On a drilling mast, the carriage with the rotary head runs on two parallel rails. Design the rail; left and right are the same. Across, measure from the mast's centre plane; along, from the rail's lower end.

- It is welded on a flat-topped steel mast 200 mm wide with 20 mm corner radii, which ends at 5,760 mm. Up to 290 mm the mast is open, and the rail stands on the square edge of an upright plate there, from 80 to 100 mm.
- The feed chain fills the middle, out to 60 mm on each side.
- Acetal pads 300 mm long hold the rail from above and below, from 105 mm outward. Another pad bears on its outer edge at 150 mm.
- The pads travel between 60 and 4,910 mm.
- Each pad presses with up to 47 kN.
- Water and drilling grit; the running faces stay unpainted.
- 50 a year.

The pads need three smooth, straight faces over nearly 5 m. Bright drawn flat bar comes with them, so I saw it to 5,760 mm and machine nothing. S355 welds directly to the mast.

The bar is 80 mm wide and lies from 70 to 150 mm. Its inner edge clears the chain by 10 mm. It laps the outer 30 mm of the mast's top, of which 10 are flat, and the other 50 mm overhang, so the lower pad can reach underneath. Up to 290 mm it lies on the plate's full 20 mm instead, with the same overhang.

That overhang sets the thickness. A pad's 47 kN acts about 48 mm outside the mast's flat, over 300 mm of length: 47,000 x 48 / 300 = 7,520 Nmm per millimetre. A 30 mm bar sees 50 MPa from it, and no more over the plate. The pad bears on 45 x 300 mm, or 3.5 MPa, which is mild for acetal.

The model, in CadQuery:

```python
"""Feed guide. x = 0 is the middle of the bar's width, 110 mm from the mast's centre plane; z runs along the bar from its lower end."""

import cadquery as cq


def flat_section(w, h):
    return {"type": "rect", "w": w, "h": h}


BAR = flat_section(80, 30)
MAIN_BOX = (1030, 6500)
BED_BAR_END = 740

bar = cq.Workplane("XY").rect(BAR["w"], BAR["h"]).extrude(MAIN_BOX[1] - BED_BAR_END)

result = bar
```
